- On a warehouse robot, a swinging beam carries the rear casters. This part takes a caster's lengthwise knocks into the frame, 5 kN at worst, so that they do not twist the beam's pivot.
- Coordinates for the right side: x from the robot's centreline, z from the floor.
- Guide in the frame: x 176 to 191, centred at z 90, with a slot 48 mm high and 19.8 mm wide.
- The beam's leg covers x 200 to 240 down to z 143, with M12 threads at x 220, z 162 and 187. This part lies flat against it.
- The caster's mounting pad, z 128 to 143, has its inner edge at x 200. A slot 19.4 mm wide runs from there to x 228.2, open at that edge, so that the part can be lowered in with its horn.
- The assembly swings 1.5 degrees each way about x 0, z 282. The frame's face is at x 192.
- The caster wheel sweeps 86 mm round x 300 at z 75, and 74 mm at z 90.
- 600 a year.

The part has to pass down through the pad and then turn inward to the guide, all in one plane. That makes it a flat profile, laser cut from 20 mm S355. Rolled plate varies too much for a running fit, so one face is milled to leave 19 mm: 0.8 mm of play in the guide and 0.4 in the pad.

The horn is 30 mm high, which leaves 9 mm above and below it for the swing. Its tip reaches x 173, so it stays in the guide as the assembly moves about 5 mm sideways.

The neck through the pad is 28 mm wide. Bending there is 5,000 x 38 / (28 x 19² / 6) = 113 MPa, with twist on top, which is why I choose S355. A 3 mm radius eases the inner corner.

The heel slopes from x 200 at z 75 to x 228 at z 105. A square corner would stand in the wheel's sweep, which reaches x 214. A shoulder rests on the pad, and two 13.5 mm holes take the M12 screws.

The part in FreeCAD (millimetres):

```python
"""Horn plate. Stands in the caster pad's slot, welded behind and underneath. Its horn runs in a guide, and leads a sill's knock straight into the web."""

import FreeCAD as App
import Part
from FreeCAD import Vector

PLATE = 6
THICK = 15
FREE = {3: 3.4, 4: 4.5, 5: 5.5, 6: 6.6, 8: 9, 10: 11, 12: 13.5}  # clearance holes
WEB_X = 189
WEB_OUT = WEB_X + PLATE / 2
TAB = 30
CASTER_H = 128
SWING_ROOM, LEG_W, LEG_SCREWS = 8, 40, (162, 187)
LEG_X = WEB_OUT + SWING_ROOM + LEG_W / 2
LEG_IN, LEG_OUT, PAD_TOP = LEG_X - LEG_W / 2, LEG_X + LEG_W / 2, CASTER_H + THICK
TENON_W = 16
HORN_T = 19
HORN_Z = 90
HORN_TIP = 173
HORN_HEEL = LEG_X + TENON_W / 2
HORN_TOE = 255
HORN_TOP = 205


def span(middle, long=TAB):
    return middle - long / 2, middle + long / 2


def holes(spots, d):
    """Round holes through the plate."""
    return [Part.makeCylinder(d / 2, HORN_T, Vector(x, -HORN_T / 2, z), Vector(0, 1, 0)) for x, z in spots]


def corners(shape, spots):
    """The edges that run through the plate's thickness at these spots."""
    return [e for e in shape.Edges if any(e.CenterOfMass.distanceToPoint(Vector(x, 0, z)) < 0.01 for x, z in spots)]


low, high = span(HORN_Z)
plan = [(HORN_TIP, low), (LEG_IN, low), (HORN_HEEL, high), (HORN_HEEL, PAD_TOP), (HORN_TOE, PAD_TOP), (HORN_TOE, PAD_TOP + 8), (LEG_OUT, HORN_TOP),
        (LEG_IN, HORN_TOP), (LEG_IN, high), (HORN_TIP, high)]
outline = Part.makePolygon([Vector(x, -HORN_T / 2, z) for x, z in plan + plan[:1]])
horn = Part.Face(outline).extrude(Vector(0, HORN_T, 0))
horn = horn.makeChamfer(2, corners(horn, [(HORN_TIP, low), (HORN_TIP, high)]))
horn = horn.makeFillet(3, corners(horn, [(LEG_IN, high)]))
horn = horn.cut(holes([(LEG_X, z) for z in LEG_SCREWS], FREE[12]))

result = horn
Part.show(result)
```
